Sixty a year are needed of the stiff backing that presses a rubber end seal against a slot die. The seal is 83 mm long and 22 mm high, narrows to 5.5 mm at the lips, and is 2.4 mm thick when squeezed. Distances run back from the lip tips and up from the slot face. Seven M6 set screws push from outside: at 30, 46, 63 and 79 back, 6.5 below; and at 27, 45 and 59 back, 6.5 above. Together they give 10 kN. Seal and backing share a recess 14 mm deep, with its rear wall 85 back and its top 12 up, and must draw back at least 1 mm on an M5 screw at 70 back, 4 up. The housing has 4.1 mm guide bores at 36 and 78 back, 5 up. The liquid is solvent-based.

Seven separate screw points have to become even pressure on rubber, so the backing must hardly bend between them. It is a flat plate 10 mm thick, and the screws in each row are only 14 to 18 mm apart. With the 2.4 mm seal it fills 12.4 mm of the recess and leaves 1.6 mm to draw back.

17-4PH keeps the set screws from denting it and resists the solvent. Its outline is the seal's own, so no rubber is left unsupported, and it clears the recess by 1 mm at the rear and top. One thickness throughout means it can be laser cut from plate; the holes are then drilled, reamed and tapped, because they need truer walls than the cut gives.

An M5 thread takes the screw that pulls it back. Two 4 mm holes hold pressed-in pins, which slide in the housing's 4.1 mm bores and keep the plate from shifting sideways as the screws are turned one by one. They don't keep it square: 20 mm long and flush with the seal's side, they reach 20 - 10 - 1.6 = 8.4 mm into the bores, where 0.1 mm of play lets the plate tilt by 0.1 / 8.4 x 83 = 1 mm over its length. The screws must therefore go in evenly, a quarter turn each at a time.

CAD program (CadQuery, mm):

```python
"""Pressure plate. x runs toward the lips, whose tips are at LIP_X; y runs up, with the slot face at 65."""

import cadquery as cq

INSERT_X = 140
INSERT_L = 26
LIP_X = INSERT_X + INSERT_L
KEEPER = (96, 69)
PRESSER_T = 10
GUIDES = [(88, 70), (130, 70)]
GUIDE_D = 4
SEAL_X = LIP_X - 1  # the squeezed gasket swells flush with the lips
SEAL = [(82, 54, 3), (141, 54, 10), (SEAL_X, 62.5, 1), (SEAL_X, 68, 1), (141, 76, 10), (82, 76, 6)]


plate = (
    cq.Workplane("XY")
    .workplane(offset=-PRESSER_T / 2)
    .polyline([(x, y) for x, y, radius in SEAL])
    .close()
    .extrude(PRESSER_T)
)
for x, y, radius in SEAL:
    plate = plate.edges("|Z").edges(cq.selectors.NearestToPointSelector((x, y, 0))).fillet(radius)

plate = (
    plate.faces(">Z")
    .workplane(origin=(0, 0, 0))
    .pushPoints([KEEPER])
    .hole(5)  # M5
    .pushPoints(GUIDES)
    .hole(GUIDE_D)
)

result = plate
```
